This tube is the outer part of a spraying drone's folding arm. It carries a clockwise rotor, and leads run inside it. Datum: the inner end face, with x outward, z up and y to the left when looking outward.

- Hinge socket: glued on, bore 40.3 mm, x = 0 to 77. Two 4.9 mm rivet holes at x = 26, on the -y side, 25° above and below level.
- Motor mount: glued on, bore 40.3 mm, x = 493 to 589. M5 cross bolts at x = 507, 539 and 571, level in the mount. The mount must sit turned 5° about x, so that the rotor leans toward +y. A 16 mm lead hole opens in its underside at x = 532.
- Speed controller, on top: a 20 mm lead port at x = 309.

Inside pass two 6 mm leads, thin cables and sometimes a 12 mm hose. The rotor lifts with up to 500 N at x = 539. The arm is sprayed and hosed daily. We need 10,000 a year.

The tube must carry bending and leave a clear duct. I take 6061-T6 tube, 40 mm outside with a 2 mm wall, which leaves a 36 mm bore. It is sawn to 589 mm, flush with the mount's outer end, then drilled and slot-milled in a jig, deburred and powder-coated. Both glued ends, x = 0 to 77 and 493 to 589, are masked: a coat of about 0.08 mm would fill half of the 0.15 mm glue gap, and the glue would hold only on paint.

Bending peaks at the socket's mouth: 500 N × 0.462 m = 231 N m. Over a section modulus of 2,160 mm³ that is 107 MPa.

The leads need a long opening to turn upward, so the top has a 30 × 20 mm slot centred at x = 309. About 117 N m remains there. The cut section has 26,400 mm⁴ and its edge lies 21 mm from the neutral axis, so it sees about 95 MPa before any local peak.

The three 5.5 mm cross holes are drilled 5° off level, and the 16 mm lead hole turns with them. The holes thus set the rotor's lean, and the mount itself can stay square.

The model, in CadQuery:

```python
"""Outer tube CW. Here the inner end face, the brief's datum, lies at x = 301."""

import math
import cadquery as cq

CLEAR = {3: 3.4, 4: 4.5, 5: 5.5, 6: 6.6, 8: 8.4}
HINGE_AT = 275
ESC_AT = 660
MOTOR_AT = 840
OUTER_D = 40
TUBE_WALL = 2
MOTOR_TILT = 5  # about the arm, for yaw authority
KNUCKLE_SEAT = 26
KNUCKLE_RIVET_X = 52
KNUCKLE_RIVET_ANGLE = 25
CABLE_SLOT = (30, 20)
CABLE_SLOT_X = -50
MOUNT_X = (-46, 50)
MOUNT_BOLT_X = (-32, 0, 32)
MOUNT_LEAD_X = -7
MOUNT_LEAD_D = 16


def polar(r, degrees):
    return r * math.cos(math.radians(degrees)), r * math.sin(math.radians(degrees))


def radial(x, r, degrees, d, depth):
    """A hole toward the arm's axis, at an angle from +y."""
    plane = cq.Plane(origin=(x, *polar(r, degrees)), xDir=(1, 0, 0), normal=(0, *polar(-1, degrees)))
    return cq.Workplane(plane).circle(d / 2).extrude(depth)


def arm_tube(d, start, end):
    return (
        cq.Workplane("YZ", origin=(start, 0, 0))
        .circle(d / 2)
        .circle(d / 2 - TUBE_WALL)
        .extrude(end - start)
    )


RIVET_D = 4.9
OUTER_SPAN = (HINGE_AT + KNUCKLE_SEAT, MOTOR_AT + MOUNT_X[1])


def outer_holes(hand):
    """The mount's bolt holes set the motor's tilt."""
    fold_side, tilt = 90 + 90 * hand, -hand * MOTOR_TILT
    return [*(radial(HINGE_AT + KNUCKLE_RIVET_X, OUTER_D / 2, fold_side + side * KNUCKLE_RIVET_ANGLE, RIVET_D, 4) for side in (1, -1)),
            *(radial(MOTOR_AT + x, OUTER_D / 2, tilt, CLEAR[5], OUTER_D) for x in MOUNT_BOLT_X),
            radial(MOTOR_AT + MOUNT_LEAD_X, OUTER_D / 2, tilt - 90, MOUNT_LEAD_D, 4)]


hand = 1

cable_slot = (
    cq.Workplane("XY", origin=(ESC_AT + CABLE_SLOT_X, 0, 0))
    .slot2D(*CABLE_SLOT)
    .extrude(OUTER_D)
)

result = arm_tube(OUTER_D, *OUTER_SPAN).cut(cable_slot)
for hole in outer_holes(hand):
    result = result.cut(hole)
```
